- Closes the driven end of a floor robot's brush roller and passes the torque into it: 0.04 N·m, 0.2 when something jams.
- Distances run outward from the end of the roller's core.
- Core: ABS extrusion with a hexagonal bore, 14 across flats. Six dovetail slots, out to 11.6 radius, hold rubber blades and bristle strips that could slide out endwise.
- Housing wall at 3.5, with a 13 mm opening round the drive.
- Drive: a square socket, 4.64 across, from 4.5 to 8.9, with a flared mouth. The user pushes the roller in blind.
- Hair must not wind its way into the bearing, which sits round the socket from 4.7 outward.
- 1,300 rpm, dust and damp.
- One per robot, 50,000 a year.

The user finds the socket by feel, so the drive is a plain square peg, 4.4 mm across with rounded corners and a 0.75 mm chamfer on its end. It reaches 8.1 mm out, which puts 3.6 mm of it in the socket. In a jam the peg twists at 200/(0.208 × 4.4³) = 11 MPa, slightly more where hollow, which ABS stands.

Inward, a hexagonal plug fills the core's bore for 7 mm. It is 0.03 mm smaller on each side and is glued, and the flats carry the torque. The plug is hollow, and a 2.4 mm hole runs on into the peg's root, so neither sinks as it cools. The peg's last 3.3 mm stay solid, 4.3 mm thick; their flats may sink a little, but the corners do the driving.

Between them sits a flange, 27 mm across and 1.8 mm thick. It covers the slots, so the strips can't creep out, and it shields the 13 mm opening from hair. A 7 mm collar stops 0.6 mm short of the housing wall. The piece is moulded in ABS, parted at the flange.

CAD program (build123d, mm):

```python
"""Roller drive cap."""

from math import atan2, cos, radians, sin, sqrt, tan
from build123d import *

CUT = Mode.SUBTRACT
THIN = 1.6
DRAFT = 1.0
ROLLER_HALF = 70
ROWS = 6
CORE_R, GROOVE_R, CORE_BORE, ROLLER_PEG = 11.6, 9.5, 14, 4.4
TUNNEL_X = (-85, 73.5)


def polar(angle, radius):
    return radius * cos(radians(angle)), radius * sin(radians(angle))


def outline(corners, grow=0.0):
    """A face through corners (x, y, radius), its sides moved outward by grow."""
    points = [Vector(c[0], c[1]) for c in corners]
    radii = [c[2] if len(c) > 2 else 0 for c in corners]
    if sum(a.cross(b).Z for a, b in zip(points, points[1:] + points[:1])) < 0:
        points, radii = points[::-1], radii[::-1]
    ends = []
    for k, (p, r) in enumerate(zip(points, radii)):
        a, b = (p - points[k - 1]).normalized(), (points[(k + 1) % len(points)] - p).normalized()
        turn = atan2(a.cross(b).Z, a.dot(b))
        out = Vector(a.Y + b.Y, -a.X - b.X).normalized()
        p += out * (grow / cos(turn / 2))
        way = 1 if turn > 0 else -1
        r = max(r + way * grow, 0) if r else 0
        reach = r * abs(tan(turn / 2))
        ends.append((p - a * reach, p - out * (way * r * (1 / cos(turn / 2) - 1)), p + b * reach, r))
    edges = []
    for k, (start, middle, end, r) in enumerate(ends):
        edges.append(Edge.make_line(ends[k - 1][2], start))
        if r:
            edges.append(Edge.make_three_point_arc(start, middle, end))
    return Face(Wire(edges))


def rect(x0, x1, y0, y1, r=0.0, grow=0.0):
    return outline([(x0, y0, r), (x1, y0, r), (x1, y1, r), (x0, y1, r)], grow)


def oblong(size, r=0.0, grow=0.0, at=(0, 0)):
    return rect(at[0] - size[0] / 2, at[0] + size[0] / 2, at[1] - size[1] / 2, at[1] + size[1] / 2, r, grow)


def prism(face, z0, z1, draft=DRAFT):
    """The face at z0, drawn to z1; it narrows on the way, or widens if the draft is negative."""
    solid = Solid.extrude(face.moved(Pos(0, 0, z0)), (0, 0, z1 - z0))
    if not draft:
        return solid
    sides = [f for f in solid.faces() if abs(f.normal_at().Z) < 0.5]
    return solid.draft(sides, Plane((0, 0, z0), z_dir=(0, 0, z1 - z0)), draft)


def post(at, d, z0, z1, draft=DRAFT):
    """A round post or hole, d across at z0."""
    plane, length = Plane((*at[:2], z0), z_dir=(0, 0, z1 - z0)), abs(z1 - z0)
    if not draft:
        return Solid.make_cylinder(d / 2, length, plane)
    return Solid.make_cone(d / 2, d / 2 - length * tan(radians(draft)), length, plane)


def spot(place, x=0, y=0, z=0):
    return tuple((place * Pos(x, y, z)).position)


def hexagon(across, grow=0.0):
    return outline([(*polar(30 + 60 * k, across / sqrt(3)), 1) for k in range(6)], grow)


def core_section():
    """Corners of the extruded core and of its bore."""
    groove = [(CORE_R, -3.45), (GROOVE_R - 0.05, -4.58), (GROOVE_R - 0.05, 4.58), (CORE_R, 3.45)]
    corners = [spot(Rot(0, 0, 360 * k / ROWS), *p)[:2] for k in range(ROWS) for p in groove]
    return corners, [polar(30 + 60 * k, CORE_BORE / sqrt(3)) for k in range(6)]


CAP_T, CAP_D, PEG_END = 1.8, 27, TUNNEL_X[1] + 4.6


def roller_cap():
    """Hair shield and hexagon plug; the core's end lies at z = 0."""
    with BuildPart() as cap:
        add(post((0, 0), CAP_D, 0, CAP_T))
        add(prism(outline(core_section()[1], -0.03), 0, -7, 0.55) - prism(hexagon(CORE_BORE, -THIN), 0, -7, -DRAFT))
    return cap.part


with BuildPart() as cap:
    add(roller_cap())
    add(post((0, 0), 7, CAP_T, TUNNEL_X[1] - ROLLER_HALF - 0.6))
    add(prism(oblong((ROLLER_PEG, ROLLER_PEG), 0.9), CAP_T, PEG_END - ROLLER_HALF, 0.5))
    chamfer(cap.edges().group_by(Axis.Z)[-1], 0.75)
    add(post((0, 0), 2.4, 0, CAP_T + 3), mode=CUT)

result = cap.part
```
